Design the head of a hand-posed toy robot, 200 a year. It turns all round on an upright pin and must stay where it is set; its front must be plain to see from a distance. Measure from the pin's axis, with z = 0 at the shoulders' centres and y pointing back.

The neck below is 10.6 mm wide and ends at z = 6, as do the shoulder blocks on both sides, over which the head turns. Above the neck stands a dome of 9.9 mm radius about the datum, cut flat at z = 9, with a boss 8 mm across up to z = 10. The pin's journal starts there: 3.96 mm across and 6.3 mm long. From its root, a groove at 2 to 3.4 mm holds a 2.5 × 1 mm O-ring, to be squeezed by a quarter. A second groove, 2.2 mm across at 3.95 to 5.1 mm, is for keeping the head on against a 90 N pull. No fixing may show from the front.

A sintered PA12 block, 10.6 mm wide like the neck and 11.3 mm high, meets the look without a mould. Its face bulges to 13 mm ahead of the axis while its back is flat at 6.7 mm, so its direction is easy to read.

The underside is a cup of 10.2 mm radius, 0.3 mm clear of the dome, with a matching recess over the boss. The bore is reamed to 4 mm: with the 2.5 mm groove this leaves 0.75 mm for the 1 mm cord, which is the quarter squeeze. It ends at z = 16.8, under a 0.8 mm roof, so the crown stays whole.

A 1 mm hole from the back passes 1.75 mm beside the axis, level with the second groove. A grooved pin driven in there holds the head but lets it turn. Under 90 N its two shear sections carry 90 / (2 × 0.785) = 57 MPa, little for stainless steel.

The part in build123d (millimetres):

```python
"""Head."""

from math import radians, tan
from typing import NamedTuple
from build123d import *

GAP = 0.3  # between the faces of two links
EDGE_R = 0.3  # softened edges
SMALL_D, LARGE_D = 4, 6.5  # reamed bores: in neck and arms; in shoulder turn, hips and knees
JOURNAL_L = 6.3
CROSS_D = {SMALL_D: 1, LARGE_D: 1.5}
CROSS_PAST = {SMALL_D: 3, LARGE_D: 4.4}  # from the journal's axis to their far end
CROSS_IN, CROSS_PLAY = 0.25, 0.15  # their axis lies so far inside the bore; along their groove and over its floor
TIP_LAND, TIP_ROOM = 1.2, 0.5  # of the journal beyond that groove; of a blind bore beyond the journal
MOUTH = 0.4
STUB_D = {SMALL_D: 6, LARGE_D: 7}
BOSS_H, BOSS_WALL = 1, 1  # height of the boss below the journal; its wall round the pin's pressed-in end
DRILL_POINT = 118
DOME_R = 9.9
DOME_Z = 9
HEAD_W, HEAD_H = 10.6, 11.3
CHEEK_Y, NOSE_Y, NAPE_Y, NAPE_R = -10.5, -13, 6.7, 2
BLOCK = 12
NECK_TOP = BLOCK / 2  # above the shoulder centres


def seat(at, axis, back):
    """The root of a journal: z along it, x toward the hidden face where its cross pin goes in."""
    return Plane(origin=at, z_dir=axis, x_dir=back)


NECK_SEAT = seat((0, 0, DOME_Z + BOSS_H), (0, 0, 1), (0, 1, 0))


def cross_z(d, length):
    """The middle of the cross pin's groove along a journal."""
    return length - TIP_LAND - (CROSS_D[d] + CROSS_PLAY) / 2


class Socket(NamedTuple):
    """A bore and its cross hole, in the coordinates of the link that has them."""
    place: Location  # of the journal's seat
    d: float
    length: float  # of the journal
    back: float  # from the axis to the face where the cross pin goes in
    beside: int = -1  # the side of the journal, along the seat's y, on which that pin passes
    room: float = TIP_ROOM  # past the journal's tip

    @property
    def cross(self):
        """The far end of the cross pin; z points to the mouth of its hole."""
        return self.place * Pos(-CROSS_PAST[self.d], self.beside * (self.d / 2 - CROSS_IN), cross_z(self.d, self.length)) * Rot(0, 90, 0)


NECK_SOCKET = Socket(NECK_SEAT.location, SMALL_D, JOURNAL_L, NAPE_Y)


def drilled_hole(d, depth):
    """A hole that stands on the plane z = 0, with the drill's point below it."""
    with BuildPart() as hole:
        with BuildSketch(Plane.XZ):
            Polygon((0, -d / 2 / tan(radians(DRILL_POINT / 2))), (d / 2, 0), (d / 2, depth), (0, depth), align=None)
        revolve(axis=Axis.Z)
    return hole.part


def chamfered_bore(d, depth, mouth):
    """A flat-bottomed hole from z = 0 upward, chamfered at its mouth."""
    with BuildPart() as hole:
        with BuildSketch(Plane.XZ):
            Polygon((0, 0), (d / 2 + mouth, 0), (d / 2, mouth), (d / 2, depth), (0, depth), align=None)
        revolve(axis=Axis.Z)
    return hole.part


def socket_room(socket):
    """The bore for a journal, and the hole for its cross pin."""
    with BuildPart() as room:
        with Locations(socket.place * Pos(0, 0, GAP)):
            add(chamfered_bore(socket.d, socket.length + socket.room - GAP, MOUTH))
        with Locations(socket.cross):
            add(drilled_hole(CROSS_D[socket.d], CROSS_PAST[socket.d] + socket.back + GAP))
    return room.part


def boss(d, play=0):
    """The boss under a seat; with play, its recess in the next link."""
    with BuildPart() as round_pad:
        with BuildSketch(Plane.XY.offset(play)):
            Circle(STUB_D[d] / 2 + BOSS_WALL + play)
        extrude(amount=-BOSS_H - play)
    return round_pad.part


def outer_edges(part):
    """The edges that a finger can feel: convex and not tangent."""
    beside = {}
    for face in part.faces():
        for edge in face.edges():
            beside.setdefault(edge, []).append(face)
    found = []
    for edge, faces in beside.items():
        at = edge.position_at(0.5)
        a, b = faces[0].normal_at(at), faces[-1].normal_at(at)
        if a.get_angle(b) > 20 and not part.is_inside(at + (a - b).normalized() * 0.02):
            found.append(edge)
    return ShapeList(found)


with BuildPart() as head:
    with BuildSketch(Plane.XY.offset(NECK_TOP + GAP)):
        with BuildLine():
            face = ThreePointArc((-HEAD_W / 2, CHEEK_Y), (0, NOSE_Y), (HEAD_W / 2, CHEEK_Y))
            Polyline(face @ 1, (HEAD_W / 2, NAPE_Y), (-HEAD_W / 2, NAPE_Y), face @ 0)
        make_face()
    extrude(amount=HEAD_H)
    fillet(head.edges().filter_by(Axis.X).group_by(Axis.Z)[-1], NAPE_R)
    fillet(outer_edges(head.part), EDGE_R)
    # cup over the dome above the neck
    with BuildPart(mode=Mode.SUBTRACT):
        Sphere(DOME_R + GAP, rotation=(0, 0, -90))
        split(bisect_by=Plane.XY.offset(DOME_Z + GAP), keep=Keep.BOTTOM)
    with Locations(NECK_SEAT):
        add(boss(SMALL_D, GAP), mode=Mode.SUBTRACT)
    add(socket_room(NECK_SOCKET), mode=Mode.SUBTRACT)

result = head.part
```
